- Side member of a shallow tray on a mobile robot; it runs outward from the supported edge.
- The tray measures 520 along the supported edge and 505 mm outward, over everything. This member spans the 505.
- At each end it meets a 520 mm member at a right angle. Those will take over this part's section, and the corners must close without caps.
- A 1.5 mm steel panel joins its inner side. Its edge must stand at least 12 mm above the panel, so that small gear stays on.
- Brackets support the panel up to 214 mm from the supported edge. They stand 100 mm in from this member's inner side and don't touch it.
- Load: 200 N at the middle of the outer edge, shared by two such members.
- Rain; people's hands. 120 a year.

Square steel tube, 20 × 20 × 1.5 mm in S235, gives both the rim and the stiffness. Its 3 mm corners are kind to hands.

With the panel set 3 mm above the tube's underside, 15.5 mm of rim stands above it. The brackets hold only the thin panel, 100 mm away, which is too soft to count on. So the two sides carry the edge load over their full 505 mm: 200 × 505 / 2 / 583 mm³ = 87 MPa each, against a yield of 235 MPa.

Both ends are sawn at 45 degrees, 505 mm from tip to tip. The mitres close the tubes at the corners without caps, and the weld runs all round the joint. Without a vent the four tubes become one sealed ring, and its hot air blows pinholes through the last of the weld. So a 5 mm hole is drilled through the underside of this member before welding, out of the rain. It sits at the middle of the length, where the edge load gives only half the stress, 43 MPa; about three times that at the hole's edge, 130 MPa, is still well below yield. The tray is powder coated after welding.

CAD program (OpenSCAD, mm):

```openscad
// Tray short rim. x runs along it from the middle of its length, not from the supported edge; +y is toward the inside of the tray.

$fn = 96;

TRAY_W = 505;
TRAY_TUBE = 20;
TRAY_WALL = 1.5;
TRAY_R = 3;
VENT_D = 5;  // lets the hot air out of the ring of tubes while it is welded

length = TRAY_W;
eps = 0.01;

module rounded_rect(w, h, r) {
    offset(r = r) square([w - 2 * r, h - 2 * r], center = true);
}

module box_section(w, h, wall, r) {
    difference() {
        rounded_rect(w, h, r);
        rounded_rect(w - 2 * wall, h - 2 * wall, r - wall);
    }
}

// plan of the rim between its 45 degree mitres, wider than the tube in y
module mitred_plan() {
    mid = (length - TRAY_TUBE) / 2;
    y = TRAY_TUBE / 2 + 1;
    polygon([
        [-mid - y, -y],
        [mid + y, -y],
        [mid - y, y],
        [-mid + y, y]
    ]);
}

difference() {
    intersection() {
        rotate([90, 0, 90])
            linear_extrude(height = length + 2 * TRAY_TUBE, center = true)
                box_section(TRAY_TUBE, TRAY_TUBE, TRAY_WALL, TRAY_R);
        linear_extrude(height = 2 * TRAY_TUBE, center = true)
            mitred_plan();
    }
    // down through the lower wall only
    translate([0, 0, -TRAY_TUBE / 2 - TRAY_WALL])
        cylinder(d = VENT_D, h = 2 * TRAY_WALL + eps);
}
```
